- The left hind leg of a plush walking toy, hidden in a fabric sock; it also works the tail.
- Heights are from the hip axis, distances outward from the chassis wall.
- Hip: a fixed stud, 5.6 mm at its tip and tapering by 0.6° a side, from a shoulder at 0.4 to its tip at 7.8. A screw with an 8 mm flange closes it.
- Drive: a link with a 4.6 mm eye, from 0.6 to 3.2, 10 above the hip. It swings the leg 14.5° each way, 80 times a minute.
- Tail: a 1.2 mm steel wire hooks in 22 above the hip, from the chassis side.
- Backing rail on the chassis: face at 3.3, 7 to 8.2 below the hip.
- Floor 41.5 below; the paw's middle is 10 out, inside plush about 28 long and 23 wide.
- Loads on the paw: 50 N inward, or 50 N upward.
- 200,000 a year.

The inward push governs. It acts 27.7 mm below the rail, so the leg bends there with 1,385 N·mm. A flat 3 mm plate of ABS would see about 74 MPa and yield. I add rims 1.8 mm wide and 4 high along the outer edge, which make a channel at about 36 MPa. Zigzag ribs tie the rims together. Above the hip the rims run out.

ABS is stiff, and the sock can be glued to it. Everything draws sideways out of a two-part mould. With parallel walls, the zigzag ribs, the outside of the hub, the boss round the wire's hole and the hole itself would drag in the mould; they need about 0.5° a side. I give each 0.6°. The hole is 1.3 mm at its narrow, outer end and 1.4 mm where it meets its funnel.

The hub is 7 mm long, which keeps the leg's wobble on its stud small, and its 5.75 mm bore tapers with the stud. The 4.4 mm link pin is moulded on and cored from outside to avoid a thick lump. For the wire there is a 1.3 mm hole with a funnel on the chassis side.

The foot is a hollow box, 17 × 9 mm, that reaches out into the paw. It is open outward, and its sole stands 39.8 mm below the hip, which leaves room for the fabric.

CAD program (CadQuery, mm):

```python
"""Rear leg left. X is forward, Y outward, Z up. The hip axis is at X = Z = 0; Y = 0 is the middle of the dog, and the chassis wall stands at Y = 18."""

import math
import cadquery as cq

REAR_TRACK = 28
END_PLAY = 0.2
LEAD_IN = 0.3
LINK_RISE = 10
PIN_D = 5.6
HIP_PLAY = 0.15
LINK_PIN_D = 4.4
LEG_HUB_D = 8.2
LEG_Y = (21.6, 24.6)
STUD_Y = 25.8
HIP_HUB_Y = 18.6
FOOT_HALF = 5.5
LEG_RIM, RIM_RUN_OUT, LEG_RIB = (1.8, 4), (4, 14), (1.1, 3)  # width and height; the heights between which the rims run out; width and height
REAR_FOOT = (-4, -35.3)
FOOT = (17, 9)
WIRE_RISE = 22  # the tail wire's hole over the hip
REAR_BONES = [(0, WIRE_RISE, 3), (0, 0, 7), (-3.5, -13, 5.4), (REAR_FOOT[0], REAR_FOOT[1] + 2, 4.5)]
REAR_RIBS = [(4, -5), (-8, -13), (1, -21), (-8, -29)]
WIRE_HOLE = 1.3
RIB = 1.2
DRAFT = 1
RIB_DRAFT = 0.6


def at_y(y):
    """The plane of side views at y; it extrudes toward the dog's right."""
    return cq.Workplane("XZ", origin=(0, y, 0))


def post(at, root, tip, d, draft=DRAFT):
    """A round post across the dog at (x, z), from y = root to y = tip, where it is d across."""
    length = abs(tip - root)
    root_r = d / 2 + length * math.tan(math.radians(draft))
    return cq.Workplane(obj=cq.Solid.makeCone(root_r, d / 2, length, cq.Vector(at[0], root, at[1]), cq.Vector(0, tip - root, 0)))


def leg_outline(y, bones, inset=0.0):
    """Circles, each joined to the next by their tangents."""
    loop = bones + bones[-2:0:-1]  # down one side and up the other
    normals = [
        math.atan2(z1 - z0, x1 - x0) - math.acos((r0 - r1) / math.hypot(x1 - x0, z1 - z0))
        for (x0, z0, r0), (x1, z1, r1) in zip(loop, loop[1:] + loop[:1])
    ]
    outline = at_y(y)
    for i, (x, z, r) in enumerate(loop):
        start = normals[i - 1]
        turn = math.remainder(normals[i] - start, 2 * math.pi)

        def point(angle, reach):
            return (x + reach * math.cos(angle), z + reach * math.sin(angle))

        r -= inset
        if turn > 0:
            first = point(start, r)
            outline = outline.lineTo(*first) if i else outline.moveTo(*first)
            outline = outline.threePointArc(point(start + turn / 2, r), point(start + turn, r))
        else:  # the tangents meet outside the circle
            outline = outline.lineTo(*point(start + turn / 2, r / math.cos(turn / 2)))
    return outline.close()


def leg_loft(bones, *sections):
    """A solid between the outlines at each (y, inset)."""
    return cq.Workplane(obj=cq.Solid.makeLoft([leg_outline(y, bones, inset).val() for y, inset in sections], True))


def leg_blank(bones, ribs, foot, track):
    """A left leg about its pivot: a plate along the bones, with rims, ribs and a hub on its outer face, and a hollow foot."""
    (rim, rim_h), (full, gone), rim_top = LEG_RIM, RIM_RUN_OUT, LEG_Y[1] + LEG_RIM[1]
    leg = leg_loft(bones, (LEG_Y[0], 0), (rim_top, 0.08))
    leg = leg.cut(leg_loft(bones, (LEG_Y[1], rim + 0.05), (rim_top, rim)))
    leg = leg.cut(
        cq.Workplane("YZ")
        .polyline([(rim_top, full), (rim_top, 40), (LEG_Y[1], 40), (LEG_Y[1], gone)])
        .close()
        .extrude(30, both=True)
    )

    zigzag = cq.Workplane()  # its ribs are drafted, and end inside the rims
    for (x0, z0), (x1, z1) in zip(ribs, ribs[1:]):
        zigzag = zigzag.union(
            at_y(LEG_Y[1])
            .transformed(offset=((x0 + x1) / 2, (z0 + z1) / 2, 0), rotate=(0, 0, math.degrees(math.atan2(z1 - z0, x1 - x0))))
            .rect(math.hypot(x1 - x0, z1 - z0) + LEG_RIB[0], LEG_RIB[0])
            .extrude(-LEG_RIB[1], taper=RIB_DRAFT)
        )
    zigzag = zigzag.intersect(leg_outline(LEG_Y[0], bones, rim / 2).extrude(LEG_Y[0] - rim_top))

    foot_y = track + FOOT_HALF
    return (
        leg.union(zigzag)
        .union(post((0, 0), LEG_Y[1], STUD_Y - END_PLAY, LEG_HUB_D, RIB_DRAFT))
        .union(at_y(LEG_Y[0]).moveTo(*foot).slot2D(*FOOT).extrude(LEG_Y[0] - foot_y, taper=DRAFT))
        .cut(at_y(foot_y).moveTo(*foot).slot2D(FOOT[0] - 3, FOOT[1] - 3).extrude(foot_y - LEG_Y[0] - LEG_RIM[0], taper=DRAFT))
    )


def hub_bore(at, mouth, end, d):
    """The bore for a stud: it tapers like the stud, and has a lead-in at its mouth."""
    funnel = cq.Solid.makeCone(d / 2 + 0.1 + LEAD_IN, d / 2 - 0.1, LEAD_IN + 0.2, cq.Vector(at[0], mouth, at[1]), cq.Vector(0, end - mouth, 0))
    return post(at, mouth, end, d, RIB_DRAFT).union(funnel)


def make_rear_leg_left():
    """Its hub, the tail wire's hole and the link's pin find their places one after the other."""
    link_pin = post((0, LINK_RISE), LEG_Y[0], HIP_HUB_Y, LINK_PIN_D, RIB_DRAFT).faces("<Y").edges().chamfer(LEAD_IN)
    return (
        leg_blank(REAR_BONES, REAR_RIBS, REAR_FOOT, REAR_TRACK)
        .union(post((0, 0), LEG_Y[0], HIP_HUB_Y, LEG_HUB_D, RIB_DRAFT))
        .union(post((0, WIRE_RISE), LEG_Y[0], HIP_HUB_Y, 4.6, RIB_DRAFT))
        .union(link_pin)
        .cut(hub_bore((0, 0), HIP_HUB_Y, STUD_Y, PIN_D + HIP_PLAY))
        # the wire's hole is narrowest at its outer end
        .cut(post((0, WIRE_RISE), HIP_HUB_Y, LEG_Y[1], WIRE_HOLE, RIB_DRAFT))
        .cut(post((0, LINK_RISE), LEG_Y[1], HIP_HUB_Y + RIB, LINK_PIN_D - 2 * RIB))
        .cut(post((0, WIRE_RISE), HIP_HUB_Y, HIP_HUB_Y + 1, WIRE_HOLE - 0.1, 40))  # a funnel for the wire
    )


result = make_rear_leg_left()
```
